- Joins an exoskeleton's foot tray to the ankle, one on each side of each foot: four a robot, eight a year.
- Datum: the sole's underside, straight below the ankle.
- Ankle: an M8 bolt, 84 mm up. The foot is turned on it by hand, then clamped.
- Tray: painted steel sheet, 1.5 mm, from 209 mm ahead to 100 mm behind, where its heel is round, with 10 mm lips along both sides that end 68 mm behind. The stay stands against a lip's outer face.
- Calf hoop: a band 5 mm thick, in the stay's own plane. Its lower edge is 24 mm above the bolt and runs back from 19 mm ahead of it, square to the shank.
- The foot must stop against that edge at 26° toes down and at 10° toes up.
- A caught toe puts 7 Nm on each stay, toes upward.
- Indoor use, dry.

The tray needs holding at toe, middle and heel, and all three lines meet at the ankle. One flat laser-cut plate gives toe arm, post and heel arm with no joints. S235, 3 mm thick, welds to the steel tray.

The toe arm widens from 17 mm at the post to 23 mm at its foot, the heel arm narrows from 19 mm to 16 mm, and the post is 30 mm wide. Each has a flat foot at sole level, to be welded along the lip.

The hoop lies in the plate's own plane, so the top edge can be the stop. Two shoulders are cut at the angles that the hoop's edge has at 26° down and 10° up, and meet it flat. At toes up the contact is 9 mm long and about 12.5 mm ahead of the bolt: 7 / 0.0125 = 560 N, or 560 / (9 × 3) = 21 MPa.

The ankle's hole is drilled to 8.1 mm after cutting, as the foot turns on the bolt there.

CAD program (CadQuery, mm):

```python
"""Foot stay. Toe stay, post and heel stay in one cut, meeting at the ankle's eye. X runs to the heel and Y up."""

import math
import cadquery as cq

SHANK = 352  # knee axis to ankle bolt
TOE_DOWN, TOE_UP = 26, 10  # the ankle is set by hand between two stops, and clamped
BAR_W = 38.1
HOOPS = (205, 309)  # knee axis to their middles
TOE, HEEL, ANKLE_H = 209, 68, 84
STAY_T, STAY_W, STAY_POST, STAY_EYE = 3.04, 16, 30, 15
STAY_HOLE = 8.1  # drilled, as the foot turns on its bolts when they are slack
STAY_LANDS = {TOE_DOWN: (22, 10), -TOE_UP: (-8, -17)}  # two shoulders meet the lower hoop's edge, so far behind the ankle


def rounded_plate(corners, thickness):
    """A plate through corners (x, y, radius)."""
    plate = cq.Workplane("XY").polyline([c[:2] for c in corners]).close().extrude(thickness)
    for x, y, radius in corners:
        if radius:
            plate = plate.edges(cq.selectors.NearestToPointSelector((x, y, thickness / 2))).fillet(radius)
    return plate


def land(angle, along):
    """A shoulder's corner on the hoop's edge, with the foot turned by angle."""
    a = math.radians(angle)
    return (along * math.cos(a) + reach * math.sin(a), ANKLE_H - along * math.sin(a) + reach * math.cos(a))


apex, post = ANKLE_H + STAY_EYE + 2, STAY_POST / 2
drop = [STAY_W * math.hypot(1, (apex - STAY_W) / run) for run in (TOE, HEEL)]
under = [(apex - d - (apex - STAY_W) * post / run, (apex - d) * run / (apex - STAY_W)) for d, run in zip(drop, (TOE, HEEL))]
reach = SHANK - HOOPS[1] - BAR_W / 2
lands = [land(angle, along) for angle, ends in STAY_LANDS.items() for along in ends]
roots = [(x, apex - (apex - STAY_W) * (x - 6) / (end - 6), 3) for x, end in ((lands[0][0], HEEL), (lands[-1][0], -TOE))]
corners = [(-TOE, 0, 2), (6 - TOE + STAY_W, 0, 0), (-post, under[0][0] - 3, 2), (-post, 0, 0), (post, 0, 0), (post, under[1][0], 2),
           (HEEL - 8, 0, 0), (HEEL, 0, 2), (HEEL, STAY_W, 4), roots[0], *[(x, y, 0) for x, y in lands], roots[1], (-TOE, STAY_W, 4)]

hole = cq.Workplane("XY").center(0, ANKLE_H).circle(STAY_HOLE / 2).extrude(STAY_T)
stay = rounded_plate(corners, STAY_T).cut(hole)

result = stay
```
